- Holds the outer ring of a crossed-roller bearing, 80 x 91 x 5 mm, against a shoulder inside a robot's leg drive, with at least 3 kN.
- Datum: the bearing's rear face; all distances run rearward from it.
- The outer ring's face spans 85.6 to 91 mm in diameter. The inner ring turns and ends at 85.4 mm.
- The aluminium housing has an M92 x 0.75 internal thread from 2.0 to 10.2 mm. Ahead of the thread its bore is 91.2 mm; behind it, 94 mm.
- A gear carrier 84 mm across goes in later from behind, and turns inside this part.
- A fixed gear ring starts at 10.5 mm.
- Fitted and removed from behind; runs in grease.
- 180 a year.

The housing's thread makes this a ring nut. I turn it from 6061 tube. Tightened to 60 N m, with friction of 0.15 at thread and face, it clamps with about 60,000 / (0.15 x 97) = 4.1 kN.

A plain nose, 90.6 mm across and 2.5 mm long, reaches past the end of the housing's thread to the bearing. The bore is 87 mm: it clears the turning inner ring by 0.8 mm a side and lets the 84 mm carrier through with 1.5 mm a side. So the nut meets only the outer ring.

The thread is 4.5 mm long, six turns. Behind it comes another plain collar of 90.6 mm with six slots for a tube spanner, 8 mm wide and 2.2 mm deep. They stop 0.3 mm short of the thread, so they leave no burrs in it. Overall length is 9.5 mm, which leaves 1 mm to the gear ring.

The part in FreeCAD (millimetres):

```python
"""Hip clamp ring. Ring nut of a large drive, slotted for a tube spanner. It meets nothing but the output bearing's outer ring.
The bearing's rear face, the brief's datum, lies at z = -7 here, and rearward is -z."""

import FreeCAD as App
import Part
from FreeCAD import Vector

EDGE = 0.3
LIP = 2
ROLLER_WIDTH = 5
CLAMP_THREAD, CLAMP_NOSE, CLAMP_RING = 92, 2.5, 9.5  # the ring nut on a large drive's output bearing, tightened to 60 N m
RING_D = 94

roller = (80, 91)
rollers = 1
roller_end = LIP + rollers * ROLLER_WIDTH
flange_d = roller[0] + 4

# The ring nut's thread: diameter, front and rear.
d = CLAMP_THREAD
front = -roller_end - CLAMP_NOSE
rear = CLAMP_NOSE - roller_end - CLAMP_RING

bore, plain, face = flange_d + 3, roller[1] - 0.4, -roller_end
back = face - CLAMP_RING
thread_edge = min(EDGE, (d - plain) / 2 / 3)


def clamp_ring_profile():
    """The turned section as points (radius, z), with its square outer edges chamfered."""
    return [
        (bore / 2, face - EDGE),
        (bore / 2 + EDGE, face),
        (plain / 2 - EDGE, face),
        (plain / 2, face - EDGE),
        (plain / 2, front),
        (d / 2 - thread_edge, front),
        (d / 2, front - thread_edge),
        (d / 2, rear + thread_edge),
        (d / 2 - thread_edge, rear),
        (plain / 2, rear),
        (plain / 2, back + EDGE),
        (plain / 2 - EDGE, back),
        (bore / 2 + EDGE, back),
        (bore / 2, back + EDGE),
    ]


def spaced(count, start=0):
    return [start + k * 360 / count for k in range(count)]


points = [Vector(r, 0, z) for r, z in clamp_ring_profile()]
section = Part.Face(Part.makePolygon(points + points[:1]))
ring = section.revolve(Vector(0, 0, 0), Vector(0, 0, 1), 360)

# The slots start 1 mm behind the rear face to cut cleanly through it.
slot = Part.makeBox((RING_D - roller[0]) / 2, 8, CLAMP_NOSE - EDGE + 1, Vector(roller[0] / 2, -4, back - 1))
ring = ring.cut([slot.rotated(Vector(0, 0, 0), Vector(0, 0, 1), a) for a in spaced(6)])

result = ring
Part.show(result)
```
